At the foot of a gantry's lifting column, a 150 × 250 mm steel tube with a cap welded on its upper end, hangs a six-axis welding arm; we need the plate between them, 40 a year. With the origin on the arm's first axis, which is also the tube's, and x along the tube's long side, the arm's base has a 396 mm square foot, M16 × 50 screws through 25 mm on a 340 mm square, and two 12 mm dowels at x = 135, y = ±180. The base is open toward the plate, in a bay that runs out to x = −250, and must be kept free of dust. The arm and its gear hang with 3.4 kN, and hard braking adds 2.6 kN m of tilt.

The tilt puts 2.6 / 0.34 = 7.6 kN on two screws. With their share of the weight, each takes 4.7 kN. The pair acts 95 mm outside the tube's flank, which bends a section 465 mm long and 29.5 mm thick at only 13 MPa. The thickness serves stiffness and thread: the screws enter 25 mm and still end inside the plate.

I cut it from 30 mm S235 and weld it to the column. Welding pulls a plate out of true, so the arm's face is ground by 0.5 mm afterwards, and only then are the M16 threads and the dowel holes made. That keeps the arm square to the column and lets a replacement arm return to the same place.

The plate is 400 mm wide and runs from x = −265 to 200. The longer side closes the base's open bay with 15 mm to spare. Corners have a 28 mm radius, and there is an 80 mm hole in the middle. It opens only into the capped tube, so with the weld run all round the tube it lets no dust into the base.

The part in CadQuery (millimetres):

```python
"""Arm flange."""

import cadquery as cq

SINK = 0.5
EDGE_BREAK = 0.4
MOUNT_W = 400
MOUNT_TAIL = 265
MOUNT_T = 30 - SINK
BASE_HOLES = 340
BASE_PIN_D = 12
BASE_PINS = [(135, -180), (135, 180)]


def break_edges(plate, size=EDGE_BREAK):
    """Breaks the cut edges round a piece's top and bottom faces."""
    return plate.faces("|Z").edges().chamfer(size)


plate = (
    cq.Workplane("XY")
    .center((MOUNT_W / 2 - MOUNT_TAIL) / 2, 0)
    .box(MOUNT_W / 2 + MOUNT_TAIL, MOUNT_W, MOUNT_T, centered=(True, True, False))
    .edges("|Z")
    .fillet(28)
)
plate = break_edges(plate)

plate = (
    plate.faces(">Z")
    .workplane(origin=(0, 0, 0))
    .hole(80)
    .rarray(BASE_HOLES, BASE_HOLES, 2, 2)
    .hole(16)
    .pushPoints(BASE_PINS)
    .hole(BASE_PIN_D)
)

result = plate
```
